Two equal, parallel rods guide the needle gantry of a liquid autosampler from front to back. Design the rod.

Each rod stands between two sheet-metal walls whose facing sides are 375 mm apart. Both walls have a 4.5 mm hole on the rod's axis, and the rods should also hold the walls at that distance. On one rod run two polymer bushes, 15 mm long, with a bore of 10.00 mm once pressed in. The other rod passes through an acetal fork 10.05 mm high. The gantry travels 248 mm, dry, from a 10 mm collar clamped on the first rod.

When the needle meets the bottom of a vial, the gantry is pushed up with 38 N. Take all of it on the middle of one rod. Up to 0.5 mm of bending is acceptable, as it lifts the needle away from the glass. Solvent vapour and ethanol are present. Yearly need: 400.

The bushes come to size at 10.00 mm, so the running play has to come off the rod: I grind it to 9.95 mm. That leaves 0.05 mm in the bushes and 0.10 mm in the fork.

Stainless 303 resists the solvent vapour and is easy to tap. The bar is sawn slightly long, faced square at both ends to 375 mm, tapped and ground.

Taken as simply supported, the rod bends 38 x 375³/(48 x 193,000 x 481) = 0.45 mm, inside the 0.5 mm allowed. The stress at the middle is 38 x 375/4/96.7 = 37 MPa, so stiffness decides and strength does not.

Each end has an M4 thread, 14 mm deep. A screw through the wall pulls it against the rod's flat end, so the rod's length sets the distance between the walls. About 3 mm of steel remains round the thread. Both ends are the same, so the rod fits either way round and in either place.

CAD program (build123d, mm):

```python
"""X rod."""

from build123d import *

ON_BASE = (Align.CENTER, Align.CENTER, Align.MIN)
BEZEL = 23
BULKHEAD_X = 398
NEEDLE_Y = 30
Y_TRAVEL = 142
OVERRUN = 2
X_ROD_D, Y_ROD_D, LIFT_ROD_D, ROD_PLAY = 10, 8, 6, 0.05
ROD_SEAT = 10
CARRIAGE = (-12, 18), (-12, 34), (-34, 34)
STROKE = 60
SLIDER_H = 24
FRAME_H = STROKE + SLIDER_H
LEFT_Y, RIGHT_Y = NEEDLE_Y + CARRIAGE[1][1] + OVERRUN, NEEDLE_Y + CARRIAGE[1][0] - Y_TRAVEL
RODS = {"x": (X_ROD_D, BULKHEAD_X - BEZEL, 4), "y": (Y_ROD_D, LEFT_Y - RIGHT_Y + 2 * ROD_SEAT, 4), "lift": (LIFT_ROD_D, FRAME_H, 3)}
ROD_THREAD = 14


def guide_rod(d, length, thread):
    with BuildPart() as rod:
        Cylinder((d - ROD_PLAY) / 2, length, align=ON_BASE)
        with Locations((0, 0, 0), (0, 0, length)):
            Hole(thread / 2, ROD_THREAD)
    return rod.part


result = guide_rod(*RODS['x'])
```
